Job: hold a magnetic position switch against the tube of an air cylinder. Datum: the cylinder's foot and axis; y to the rear.

The tube's outside radius is 29.5 mm. The switch is 12 wide, 9 thick and 26.5 long. It stands upright against the tube, 20° forward of the left-hand direction, with its lower end at z = 48.5 and the lead leaving there. On its outer face is a raised field, 9 wide, 14.8 high and 0.8 proud, centred at z = 62.5.

The only fixing is an M3 thread at y = 23.5, z = 70, in a flat face 32 mm to the left of the axis. The tube lies bare in a pocket in this face, 7 mm deep and open from y = -20 to 20 and from z = 42 to 80. The fitter must be able to shift the switch 1.5 mm up or down to set the switching point. Someone will tug the lead with 20 N. Coolant drips on it. 3,000 a year.

One screw has to hold and adjust the switch, so the bracket is a single folded strip of 1.2 mm stainless 304, cut by laser. It needs no coating against coolant.

A 12 mm high foot lies on the flat face. From there the strip runs behind the switch, round its outer face and 5 mm back along the far side. The tube closes the fourth side.

Round the outer face the strip is cut to two 5 mm straps, 15 mm apart. The switch's 14.8 mm raised field sits between them, so the switch cannot slide in the bracket.

The foot's slot is 3.4 mm wide with 3 mm of run, which gives the 1.5 mm either way.

A tab folds under the switch and takes a tug on the lead. At 3.5 mm wide and 3.5 long it sees at most 20 × 3.5 / 0.84 = 83 MPa.

CAD program (CadQuery, mm):

```python
"""Switch bracket. Here z = 0 is the lower strap's lower edge, 50 mm above the cylinder's foot; x and y are from the cylinder's axis."""

from math import cos, radians, sin, tan
import cadquery as cq

BARREL_W = 64
TUBE_R = 29.5
SWITCH_ANGLE = 20
SWITCH_Z = 48.5
SWITCH_W = 12
SWITCH_T = 9
BRACKET_T, BRACKET_R, BRACKET_Z, BRACKET_H, STRAP_W, STRAP_TIP, FOOT_W = 1.2, 1.2, 50, 25, 5, 5, 12
TAB_L, FOOT_RUN = 3.5, 3  # a tab under the switch takes a pull on its lead, and a slot in the foot sets the switching point
SWITCH_SCREW_Y = 23.5
SWITCH_SCREW_Z = 70
FOOT_HOLE_D = 3.4
STRAP_HALF, TAB_DROP = (SWITCH_W + BRACKET_T) / 2, BRACKET_Z - SWITCH_Z + BRACKET_T / 2


def polar(r, angle, about=(0, 0)):
    return about[0] + r * cos(radians(angle)), about[1] + r * sin(radians(angle))


def strip_side(points):
    """The side to the left of a strip's middle line: its start, both ends of each bend, and its end."""
    line = [cq.Vector(*p) for p in points]
    runs = [(b - a).normalized() for a, b in zip(line, line[1:])]
    lefts = [cq.Vector(-d.y, d.x, 0) * (BRACKET_T / 2) for d in runs]
    side = [line[0] + lefts[0]]
    for corner, d0, d1, left0, left1 in zip(line[1:], runs, runs[1:], lefts, lefts[1:]):
        setback = (BRACKET_R + BRACKET_T / 2) * tan(d0.getAngle(d1) / 2)
        side += [corner - d0 * setback + left0, corner + d1 * setback + left1]
    side.append(line[-1] + lefts[-1])
    return [(p.x, p.y) for p in side]


def strip(plane, points):
    """The closed profile of a bent strip, from its middle line."""
    there, back = strip_side(points), strip_side(points[::-1])
    profile = cq.Workplane(plane).moveTo(*back[-1])
    for side in (there, back):
        profile = profile.lineTo(*side[0])
        for start, end in zip(side[1:-1:2], side[2:-1:2]):
            profile = profile.lineTo(*start).tangentArcPoint(end, relative=False)
        profile = profile.lineTo(*side[-1])
    return profile.close()


def span(u0, u1, v0, v1):
    return [(u0, v0), (u1, v0), (u1, v1), (u0, v1)]


def on_switch(radial, across):
    """A point in plan, so far from the cylinder's axis through the switch, and so far to the front of that line."""
    return polar(across, 270 + SWITCH_ANGLE, polar(radial, 180 + SWITCH_ANGLE))


def bracket_line():
    """The middle of the strip in plan: foot, spine, strap, tip."""
    x, half, out = -(BARREL_W + BRACKET_T) / 2, STRAP_HALF, TUBE_R + SWITCH_T + BRACKET_T / 2
    knee = (-x - half * sin(radians(SWITCH_ANGLE))) / cos(radians(SWITCH_ANGLE))
    return [(x, SWITCH_SCREW_Y + 4.5), on_switch(knee, -half), on_switch(out, -half), on_switch(out, half), on_switch(out - STRAP_TIP, half)]


SPINE = (TUBE_R + 4.2, TUBE_R + SWITCH_T - 1.3)  # its edges, from the cylinder's axis: both stay clear of the bends

under_foot = [on_switch(r, t) for r, t in span(0, SPINE[0], -60, 0)]
between_straps = [on_switch(r, t) for r, t in [(SPINE[1], -10), (50, -10), (50, 10), (TUBE_R, 10), (TUBE_R, 0), (SPINE[1], 0)]]
foot_slot = (
    cq.Workplane("YZ", origin=(-BARREL_W / 2, SWITCH_SCREW_Y, SWITCH_SCREW_Z - BRACKET_Z))
    .slot2D(FOOT_RUN + FOOT_HOLE_D, FOOT_HOLE_D, 90)
    .extrude(2 * BRACKET_T, both=True)
)

tab_plane = cq.Plane(
    origin=(*on_switch(SPINE[0], -STRAP_HALF), 0),
    xDir=(*on_switch(0, 1), 0),
    normal=(*on_switch(1, 0), 0),
)
tab = strip(tab_plane, [(0, 0), (0, -TAB_DROP), (TAB_L, -TAB_DROP)]).extrude(SPINE[1] - SPINE[0])

result = (
    strip(cq.Plane.XY(), bracket_line())
    .extrude(BRACKET_H)
    .cut(cq.Workplane("XY").polyline(under_foot).close().extrude(BRACKET_H - FOOT_W))
    .cut(cq.Workplane("XY", origin=(0, 0, STRAP_W)).polyline(between_straps).close().extrude(BRACKET_H - 2 * STRAP_W))
    .cut(foot_slot)
    .union(tab)
)
```
